Inside a torch lifter, a lead screw raises and lowers two rods from which the torch hangs. This part ties rods and nut together.

Datum: y = 0 at the lifter's back plate, x = 0 at its middle; mm.

- Rods 12 across at (-14, -35) and (-14, -61).
- Screw 12 across at (8, -58), with a bronze nut 22 across and 20 long.
- Stroke 108 between two end blocks whose faces are 143 apart; these are the stops.
- A motor 32 across hangs beside the path at (8, -18).
- The cover leaves x ±28 and y -78.5.
- A 6 mm steel pin must press two switch plungers near the ends of the stroke, at x -19, y -2.7.
- Load: 50 N of torch and leads, 190 N if the drive stalls.
- Rods and screw must run parallel, or the lift binds. 800 a year.

Parallel bores decide the process: I mill the outline, both rod bores and the nut's seat from 6061-T6 in one set-up.

The height follows from the stroke, 143 - 108 = 35, so the slider itself meets both end blocks. The rods are held over all 35.

The nut goes in from below against a shoulder 20 up. The torch's weight therefore rests on the nut. Only an M4 set screw holds the nut the other way, when the drive pushes down on an obstacle; that is the weaker direction.

Two M5 set screws clamp the rods from the side. The outline is cut back round the motor and passes it with about 2.4 to spare. Walls round the nut are 3 to 4.

An arm of the outline reaches to y -14. There the switch pin is pressed 7 deep at mid-height, and its free end passes over the plungers.

The part in FreeCAD (millimetres):

```python
"""Slider."""

import FreeCAD as App
import Part
from FreeCAD import Vector
import math

UP = Vector(0, 0, 1)
AHEAD = Vector(1, 0, 0)
FAR, NEAR = Vector(0, 1, 0), Vector(0, -1, 0)  # toward the lifter's back plate, and away from it
DRILL_POINT = 118
LEAD_IN, PRESS_FIT, REAM_STOCK = 0.4, 0.01, 0.2
LIFTER_H = 203
OVERRUN = 1.5  # from a limit switch's trip to the hard stop; 105 lie between the two trips
LIFT = 105 + 2 * OVERRUN
LIFT_ROD_D = 12
LIFT_RODS = [(-14, -35), (-14, -61)]
BLOCK_T = 30
TOP_Z = LIFTER_H - BLOCK_T
SLIDER_H = TOP_Z - BLOCK_T - LIFT
SLIDER_OUTLINE = [(-26, -73), (22, -73), (22, -43), (-5, -43), (-5, -31), (-12, -24), (-12, -14), (-26, -14)]
SCREW_AT = (8, -58)
SCREW_D = 12
NUT_D = 22
NUT_L = 20
DOG_X = -19
DOG_D = 6
DOG_SUNK = 7


def drill(part, points, along, d, depth, through=True, reamed=False):
    """Cuts like holes into the part: where they enter, the way they go in, and their full-diameter depth."""
    for p in points:
        part = part.cut(Part.makeCylinder(d / 2, depth, p, along))
        if reamed:
            part = part.cut(Part.makeCone(d / 2 + LEAD_IN, d / 2, LEAD_IN, p, along))
        if not through:
            core = round((d - REAM_STOCK) * 20) / 20 if reamed else d  # drills come in steps of 0.05
            drilled = depth + (1 if reamed else 0)
            point_h = core / 2 / math.tan(math.radians(DRILL_POINT / 2))
            part = part.cut(Part.makeCylinder(core / 2, drilled, p, along))
            part = part.cut(Part.makeCone(core / 2, 0, point_h, p + along * drilled, along))
    return part


def outline(corners, radii):
    """A face through the corners, rounded by one radius for each."""
    points = level(corners, 0)
    arcs = []
    for i, (p, r) in enumerate(zip(points, radii)):
        back = (points[i - 1] - p).normalize()
        ahead = (points[(i + 1) % len(points)] - p).normalize()
        half = back.getAngle(ahead) / 2
        inward = (back + ahead).normalize()
        setback = r / math.tan(half)
        arcs.append((p + back * setback, p + inward * (r / math.sin(half) - r), p + ahead * setback))
    edges = []
    for i, (start, middle, end) in enumerate(arcs):
        edges.append(Part.Arc(start, middle, end).toShape())
        edges.append(Part.LineSegment(end, arcs[(i + 1) % len(arcs)][0]).toShape())
    return Part.Face(Part.Wire(edges))


def level(points, z):
    return [Vector(x, y, z) for x, y in points]


DOG_Z = SLIDER_H / 2
SLIDER_REAR, SLIDER_FRONT, SLIDER_SIDE = SLIDER_OUTLINE[-1][1], SLIDER_OUTLINE[0][1], SLIDER_OUTLINE[0][0]

slider = outline(SLIDER_OUTLINE, [3, 3, 3, 7, 3, 7, 2, 2]).extrude(UP * SLIDER_H)

# lift rods
slider = drill(slider, level(LIFT_RODS, 0), UP, LIFT_ROD_D, SLIDER_H, reamed=True)

# nut and screw
slider = drill(slider, level([SCREW_AT], 0), UP, NUT_D, NUT_L, reamed=True)
slider = drill(slider, level([SCREW_AT], 0), UP, SCREW_D + 2, SLIDER_H)

# tapped M5 and M4, and the dog's press fit
slider = drill(slider, [Vector(SLIDER_SIDE, y, DOG_Z) for _, y in LIFT_RODS], AHEAD, 5, 9)
slider = drill(slider, [Vector(SCREW_AT[0], SLIDER_FRONT, NUT_L / 2)], FAR, 4, 8)
slider = drill(slider, [Vector(DOG_X, SLIDER_REAR, DOG_Z)], NEAR, DOG_D - 2 * PRESS_FIT, DOG_SUNK, through=False, reamed=True)

result = slider.removeSplitter()
Part.show(result)
```
